When the wall printer's head is parked, ink is drawn through its nozzles by syringe, and some runs down the head's face. Please design what catches it. It should hold 30 ml without leaking and wipe clean of UV ink.

It hangs on the outer face of a slotted beam. Datum: the lower slot's centreline on that face, in line with the mast; x along the beam, y outward, z up. The slot takes M6 nuts anywhere along x. The beam's face runs from z = -15 to 45.

The parked nozzles lie within a patch 43 mm wide centred on x = -130, in an upright face at y = 53. The head's lower edge is at z = 58 and must pass freely outward. A joint plate covers the beam's face up to x = -155.

Quantity: 200 a year.

Ink falls from the head's face at y = 53, between x = -151.5 and -108.5, so the tray's inside has to cover that patch. I make it 90 × 66 mm outside, from x = -153 to -63 and out to y = 66. The length past the nozzles gives volume.

It is folded from 1.5 mm aluminium with four walls 28 mm high, welded tight at the corners and powder coated. Its rim is at z = 14, which leaves 44 mm under the head.

Two M6 screws, 60 mm apart, go through the back wall into the slot. The front wall has a 10 mm hole opposite each for the screwdriver. These are the lowest openings, with their edge at z = -5, so they set the usable depth: 7.5 mm above the floor. That holds 87 × 63 × 7.5 mm = 41 ml, over the 30 asked. The back wall starts 2 mm beside the joint plate, so it lies flat on the beam.

CAD program (build123d, mm):

```python
"""Purge tray. About the far side beam's lower slot; it lies under the nozzles of the parked head."""

from build123d import *

Y = Vector(0, 1, 0)
SIDES = (-1, 1)
CLEAR = {3: 3.4, 4: 4.5, 5: 5.5, 6: 6.6, 8: 9, 12: 13}
DRIP_T = 1.5
DRIP_H = 28
DRIP_DROP = 14
PURGE_X, PURGE_W, PURGE_SCREWS = (-153, -63), 66, (-138, -78)


def facing(at, way, along=None):
    """A place whose z axis points along way."""
    return Location(Plane(origin=at, x_dir=along, z_dir=way))


def rod(points, way, d, length, mode=Mode.ADD):
    with Locations(*[facing(p, way) for p in points]):
        Cylinder(d / 2, length, align=(Align.CENTER, Align.CENTER, Align.MIN), mode=mode)


def pierce(points, way, d, depth):
    rod(points, way, d, depth, Mode.SUBTRACT)


def flange(start, end, out, up, t, height, ears=(0, 0), outline=None):
    """A square bend of inner radius t, which begins at the line start-end on a sheet's outer face, and the leg beyond it.

    The leg is height tall and wider than the bend by its ears; or outline gives its far corners (along the bend, height).
    """
    start, run = Vector(start), Vector(end) - Vector(start)
    along = run.normalized()
    with BuildSketch(Plane(start + up * 2 * t, x_dir=out, z_dir=out.cross(-up))) as bend:
        Circle(2 * t)
        Circle(t, mode=Mode.SUBTRACT)
        Rectangle(2 * t, 2 * t, align=Align.MIN, mode=Mode.INTERSECT)
    extrude(bend.sketch, amount=run.length, dir=along)
    outline = outline or [(run.length + ears[1], height), (-ears[0], height)]
    with BuildSketch(Plane(start + out * 2 * t, x_dir=along, z_dir=along.cross(up))) as leg:
        Polygon((-ears[0], 2 * t), (run.length + ears[1], 2 * t), *outline, align=None)
    extrude(leg.sketch, amount=t, dir=-out)


def tray(plane, us, vs, t, walls):
    """A folded sheet on plane, us by vs outside; walls gives the height of those at "-u", "+u", "-v" and "+v"."""
    u0, u1, v0, v1 = (edge - s * 2 * t * (side in walls) for edge, s, side in zip((*us, *vs), SIDES * 2, ("-u", "+u", "-v", "+v")))
    with BuildSketch(plane) as floor:
        Polygon((u0, v0), (u1, v0), (u1, v1), (u0, v1), align=None)
    extrude(floor.sketch, amount=t, dir=plane.z_dir)
    edges = {"-u": ((u0, v0), (u0, v1), -plane.x_dir, "v"), "+u": ((u1, v0), (u1, v1), plane.x_dir, "v"),
             "-v": ((u0, v0), (u1, v0), -plane.y_dir, "u"), "+v": ((u0, v1), (u1, v1), plane.y_dir, "u")}
    for side, height in walls.items():
        a, b, out, across = edges[side]
        ears = [(t - 0.2) * (sign + across in walls) for sign in "-+"]  # the walls meet corner to corner
        flange(plane.from_local_coords(a), plane.from_local_coords(b), out, plane.z_dir, t, height, ears)


with BuildPart() as pan:
    tray(Plane.XY.offset(-DRIP_DROP), PURGE_X, (0, PURGE_W), DRIP_T, dict.fromkeys(("-u", "+u", "-v", "+v"), DRIP_H))
    pierce([(x, 0, 0) for x in PURGE_SCREWS], Y, CLEAR[6], DRIP_T)
    pierce([(x, PURGE_W, 0) for x in PURGE_SCREWS], -Y, 10, DRIP_T)  # for the screwdriver

result = pan.part
```
